The fixed core of an outrunner motor holds the wound stator and both shaft bearings, and bolts to a drone's arm. Heights count from the arm's upper face, on the shaft's axis.

- Arm: four M3 screws from below on a 19 mm circle, at 45 degrees to the arm's length. They reach 4 mm above its face.
- Stator: 14 mm bore with a flat 6.65 mm from the axis, from 6.5 to 21.5 mm high. The flat faces away from the arm's root. It must sit tight and not turn.
- Two 685 bearings (5 x 11 x 5 mm), at 1 to 6 mm and 16.5 to 21.5 mm. A washer and screw head lie under the lower one.
- Coils hang down to 5 mm, out to radius 14 mm.
- Three phase leads leave toward the arm's root, through a space 8.5 mm wide at radii 11 to 14 mm.
- Thrust of up to 38 N pulls the shaft upward; torque peaks at 0.69 N m.
- Cooling air should pass. Make 3,000 a year.

The bearings and the stator must share one axis, so this is a turned part with the milled features added afterwards. 7075 aluminium keeps the thin tube strong.

Thrust enters through the lower bearing's outer ring. A shoulder bored to 9 mm between the two seats takes it and sets the bearings' spacing.

The tube is 14.04 mm in diameter, a 0.04 mm press in the stator. Round the upper bearing its wall is only 1.1 to 1.5 mm, and the press would squeeze the seat. So the top 6 mm is eased to 13.94 mm. A flat 6.6 mm from the axis clocks the stator and brings its leads to their notch.

The flange is 30 mm wide and 4 mm thick, 1 mm below the coils, and gives each M3 screw eight turns of thread. Four notches 9.5 mm wide lie between the screws: one passes the leads, and the others let air in.

The model, in FreeCAD:

```python
"""Motor base."""

import math
import FreeCAD as App
import Part
from FreeCAD import Vector

MOTOR_PCD = 19
STATOR_BORE, STATOR_PRESS, BEARING_PRESS = 14, 0.04, 0.01
BASE_D, BASE_T, SHOULDER_D, TUBE_D, BASE_BORE = 30, 4, 15.5, STATOR_BORE + STATOR_PRESS, 9
PILOT_D, PILOT_L = STATOR_BORE - 0.06, 6  # the tube is eased round the upper bearing, so that the stator's press doesn't close it
TUBE_FLAT = 6.6
VENT_W, VENT_R, VENT_CORNER = 9.5, 9.5, 2.5
STATOR_H = 15
STATOR_Z = 6.5
STATOR_TOP = STATOR_Z + STATOR_H
BEARING_D = 11
BEARING_W = 5
BEARING_SEAT = BEARING_D - BEARING_PRESS
BEARING_ZS = (1, STATOR_TOP - BEARING_W)
LEAD_IN = 0.3


def polar(heading, u, v=0):
    """x, y of a point u out along a heading and v to its left."""
    a = math.radians(heading)
    return (u * math.cos(a) - v * math.sin(a), u * math.sin(a) + v * math.cos(a))


MOTOR_HOLES = [polar(45 + 90 * k, MOTOR_PCD / 2) for k in range(4)]


def turned(profile):
    """A face of (radius, height) points, to be revolved about z."""
    points = [Vector(r, 0, z) for r, z in profile]
    return Part.Face(Part.makePolygon(points + points[:1]))


def vent():
    """One of the four notches in the base's flange; the phase leads leave through the one on -x, opposite the tube's flat."""
    block = Part.makeBox(BASE_D / 2, VENT_W, BASE_T, Vector(VENT_R, -VENT_W / 2, 0))
    upright = [e for e in block.Edges if e.BoundBox.ZLength > BASE_T / 2]
    return block.makeFillet(VENT_CORNER, upright)


seat, bore, low, high = BEARING_SEAT / 2, BASE_BORE / 2, BEARING_ZS[0] + BEARING_W, BEARING_ZS[1]
base = turned([(seat + LEAD_IN, 0), (BASE_D / 2 - LEAD_IN, 0), (BASE_D / 2, LEAD_IN), (BASE_D / 2, BASE_T), (SHOULDER_D / 2, BASE_T),
               (SHOULDER_D / 2, STATOR_Z), (TUBE_D / 2, STATOR_Z), (TUBE_D / 2, STATOR_TOP - PILOT_L - LEAD_IN), (PILOT_D / 2, STATOR_TOP - PILOT_L),
               (PILOT_D / 2, STATOR_TOP - LEAD_IN), (PILOT_D / 2 - LEAD_IN, STATOR_TOP),
               (seat + LEAD_IN, STATOR_TOP), (seat, STATOR_TOP - LEAD_IN), (seat, high), (bore, high), (bore, low), (seat, low), (seat, LEAD_IN)])
base = base.revolve(Vector(0, 0, 0), Vector(0, 0, 1), 360)

for k in range(4):
    base = base.cut(vent().rotated(Vector(0, 0, 0), Vector(0, 0, 1), 90 * k))
for x, y in MOTOR_HOLES:
    base = base.cut(Part.makeCylinder(1.5, BASE_T, Vector(x, y, 0)))
base = base.cut(Part.makeBox(TUBE_D, TUBE_D, STATOR_H, Vector(TUBE_FLAT, -TUBE_D / 2, STATOR_Z)))

result = base.removeSplitter()
Part.show(result)
```
